- Closes the front of a dark measuring chamber and lets a plate carrier run out through it.
- Datum: x from the centre plane, z up from the bench; mm. The rear face lies against the frame.
- Frame: side walls' front edges at x = ±194 to ±200, up to z = 272; base plate's top at z = 23; M4 threads in plate edges at x = ±175, z = 176 and 254.
- Carrier and plate sweep x = ±157, z = 220 to 247.
- A 3 mm pin under the carrier reaches down to z = 215.5. As the carrier runs out, the pin must be stopped level with the frame's front edges, at about 5 N.
- On the front: a foam seal 3 wide round the opening; door hinges with M3 screws at x = ±190, z = 189 and 199; a cover with M4 screws at x = ±150, z = 48 and 192.
- M8 sensor at (-175, 231); a cable needing a 20 mm hole at (0, 42).
- 200 needed yearly.

This is a flat part full of holes, so it is laser-cut from 6061 plate, with the threads tapped in a jig, and anodised black to keep stray light down. It spans x = ±200 and z = 23 to 272, which covers the side walls' edges and rests on the base.

The thickness is 4 mm. That gives M4 screws 5.7 turns and M3 screws 8, so these need no nuts behind it.

The slot is 322 x 29 mm, centred at z = 233. It clears the carrier by 4 mm at each side and 1.5 mm below, and the tallest plate by 0.5 mm. Its lower edge at z = 218.5 also leaves 3 mm of wall in the pin's way, so the wall serves as the stop without a further piece. The slot's corners have a 1 mm radius, and the land round it is flat for the foam.

The model, in build123d:

```python
"""Front wall, drawn lying on its rear face: y is the height above the bench, and z points to the front."""

from build123d import *

UP = (0, 0, 1)
RIGHT = (1, 0, 0)
BACK = (0, 1, 0)
SIDES, CUT = (-1, 1), Mode.SUBTRACT
CLEAR = {3: 3.4, 4: 4.5, 5: 5.5}


def grid(x, y, dx, dy):
    """The points dx and dy to each side of (x, y)."""
    return sorted({(x + i * dx, y + j * dy) for i in SIDES for j in SIDES})


PLATE, BASE_TOP, FLOOR_TOP, BRIDGE_TOP = 8, 23, 180, 258
WALL_X = 194
WALL_T = 6
FRONT_T = 4
EDGE_SCREWS = (-175, 175)
SURROUND_SCREWS = grid(0, 120, 150, 72)
FRONT_GLAND = (0, 42)
DOOR_AT = (37.5, 211)
DOOR_PEG = 20
DOOR_SLOT, HINGE_X, HINGE_SCREWS = (322, 29, 233), 190, (-12, -22)  # the slot passes plates 24 high
DOOR_SENSOR = (-175, DOOR_AT[1] + DOOR_PEG)


def spots(points, level, way=UP):
    """Places on a face that looks along way, from their two other coordinates."""
    k = [abs(v) for v in way].index(1)
    return [Plane((*p[:k], level, *p[k:]), x_dir=BACK if k == 0 else RIGHT, z_dir=way).location for p in points]


def outline(points):
    """A face through corners (x, y) or (x, y, radius)."""
    with BuildSketch(mode=Mode.PRIVATE) as sketch:
        turn = sum(a[0] * b[1] - a[1] * b[0] for a, b in zip(points, points[1:] + points[:1]))
        Polygon(*[p[:2] for p in (points if turn > 0 else points[::-1])], align=None)
        for x, y, radius in (p for p in points if len(p) == 3):
            fillet(sketch.vertices().sort_by_distance((x, y, 0))[0], radius)
    return sketch.face()


def mirrored(points):
    """The right half of an outline, followed by the left."""
    return points + [(-p[0], *p[1:]) for p in points[::-1]]


def prism(face, low, high, axis="Z", mode=Mode.ADD):
    """Extrudes a face or a list of corners between two levels of an axis."""
    face = outline(face) if isinstance(face, list) else face
    plane, way = {"X": (Plane.YZ.offset(low), RIGHT), "Y": (Plane.XZ.offset(-low), BACK), "Z": (Plane.XY.offset(low), UP)}[axis]
    extrude(plane * face, high - low, dir=way, mode=mode)


def block(x0, x1, y0, y1, z0, z1, mode=Mode.ADD, r=0):
    prism([(x, y, r)[:3 if r else 2] for x, y in ((x0, y0), (x1, y0), (x1, y1), (x0, y1))], z0, z1, mode=mode)


def rounds(places, d, depth, mode=Mode.ADD):
    """Cylinders that reach from each place into its face."""
    with Locations(*places):
        Cylinder(d / 2, depth, align=(Align.CENTER, Align.CENTER, Align.MAX), mode=mode)


def holes(places, d, depth):
    rounds(places, d, depth, CUT)


def through(points, d, thickness=PLATE):
    holes(spots(points, thickness), d, thickness)


def door_slot(more=0):
    wide, high, z = DOOR_SLOT
    return mirrored([(wide / 2 + more, z + s * (high / 2 + more), 1) for s in SIDES])


with BuildPart() as wall:
    block(-WALL_X - WALL_T, WALL_X + WALL_T, BASE_TOP, 272, 0, FRONT_T, r=2)
    prism(door_slot(), 0, FRONT_T, mode=CUT)
    through([FRONT_GLAND], 20, FRONT_T)
    through([DOOR_SENSOR], 8, FRONT_T)
    through([(x, z - PLATE / 2) for x in EDGE_SCREWS for z in (FLOOR_TOP, BRIDGE_TOP)], CLEAR[4], FRONT_T)
    through(SURROUND_SCREWS, 4, FRONT_T)
    through([(s * HINGE_X, DOOR_AT[1] + z) for s in SIDES for z in HINGE_SCREWS], 3, FRONT_T)

result = wall.part
```
